Two 40 mm servo motors in the forearm each drive a belt, and each needs a mount that also sets the belt's tension. I want one design for both: one motor hangs below its mount, the other stands on top. That makes 2,000 a year.

Datum is the motor axis at the level of the post tops, with +x toward the belt's other pulley.

- Two cast posts, 12 mm wide: the front one has an M4 thread at (31, 0), the long rear one has two at (-31, ±12). The rear post's back face is at x = -37.4, 11 mm below its top.
- Motor: 30 mm pilot, 2.5 high, and two M4 flange screws on a 46 mm circle, on one diagonal.
- One mount also carries a brake on two M4 studs at (0, ±27).
- A pulley flange turns 5.5 mm above the post tops.

The belt pulls with up to 112 N. The motor must move at least 1.5 mm each way, and the tension must be set with a screw, not by hand force.

The mount has to slide, push itself back against the belt, and then lock. One bent sheet does all three.

The face is 4 mm steel. That leaves 1.5 mm below the turning pulley flange and gives the M4 threads for motor and brake one diameter of length. Three slots, 8.5 mm long for M4 screws, allow 2 mm each way along the belt. The 30.2 mm hole takes the motor's pilot from either side, and the two motor threads lie on a diagonal, so the same plate serves a hanging and a standing motor.

At the rear a lug 16 mm wide is bent down by 18 mm. Its M4 thread sits 11 mm below the face. The screw in it pushes against the back of the post and so draws the plate away from the other pulley; a nut locks it.

Laser cutting gives the outline and slots, one bend makes the lug, and the threads follow. Zinc plating keeps off rust.

CAD program (build123d, mm):

```python
"""Motor plate. Slides on its posts; a screw in the lug pushes it away from the belt's other pulley."""

import math
from collections import namedtuple
from build123d import *

def polar(radius, angle, centre=(0, 0)):
    return centre[0] + radius * math.cos(math.radians(angle)), centre[1] + radius * math.sin(math.radians(angle))


def bolt_circle(diameter, count, start=0, centre=(0, 0)):
    return [polar(diameter / 2, start + 360 * k / count, centre) for k in range(count)]


def both_sides(*points):
    return [(x, side * y) for x, y in points for side in (1, -1)]


CLEARANCE = {3: 3.4, 4: 4.5, 5: 5.5}
Frame = namedtuple("Frame", "size flange_t pilot_d pilot_h pcd screw shaft_d shaft_l")
FRAME_40 = Frame(40, 5, 30, 2.5, 46, 4, 8, 25)
MOTOR_40_HOLES = bolt_circle(FRAME_40.pcd, 2, 45)
PLATE_T, PLATE_OUTLINE, PLATE_R = 4, ((-38.5, 19), (-5, 32.5), (5, 32.5), (23, 22), (40, 7)), 3
PLATE_SPAN, PLATE_SLOT, PLATE_LUG_X, PLATE_LUG_W, PLATE_LUG_H, TENSION_Z = 31, 8.5, -44, 16, 18, -11
PLATE_SLOTS, STANDOFFS = [(PLATE_SPAN, 0), *both_sides((-PLATE_SPAN, 12))], both_sides((0, 27))
PLATE_MOTOR_HOLES = [(x, -y) for x, y in MOTOR_40_HOLES]
UPRIGHT = (Align.CENTER, Align.CENTER, Align.MIN)


def side_view(points, rounds=()):
    """A polygon of (x, z); rounds are (corner, radius)."""
    with BuildSketch(Plane.XZ) as view:
        Polygon(*points, align=None)
        for corner, radius in rounds:
            fillet(view.vertices().sort_by_distance((*points[corner], 0))[0], radius)
    return view.sketch


def motor_plate_face():
    """The motor plate's flat face, up to the bend of its lug."""
    with BuildSketch() as face:
        Polygon(*[(x, -y) for x, y in PLATE_OUTLINE], *PLATE_OUTLINE[::-1], align=None)
        fillet(face.vertices(), PLATE_R)
        with Locations((PLATE_LUG_X + PLATE_T, 0)):
            Rectangle(4, PLATE_LUG_W, align=(Align.MIN, Align.CENTER))
        Circle(FRAME_40.pilot_d / 2 + 0.1, mode=Mode.SUBTRACT)
        with Locations(PLATE_SLOTS):
            SlotOverall(PLATE_SLOT, CLEARANCE[4], mode=Mode.SUBTRACT)
    return face.sketch


x, t = PLATE_LUG_X, PLATE_T
with BuildPart() as plate:
    extrude(motor_plate_face(), t, dir=(0, 0, 1))
    extrude(side_view([(x + 2 * t, t), (x - t, t), (x - t, -PLATE_LUG_H), (x, -PLATE_LUG_H), (x, 0), (x + 2 * t, 0)], [(1, 2 * t), (4, t)]), PLATE_LUG_W / 2, both=True)
    with Locations(*PLATE_MOTOR_HOLES, *STANDOFFS):
        Hole(2)
    with Locations(Pos(x, 0, TENSION_Z) * Rot(0, -90, 0)):
        Cylinder(2, t, align=UPRIGHT, mode=Mode.SUBTRACT)

result = plate.part
```
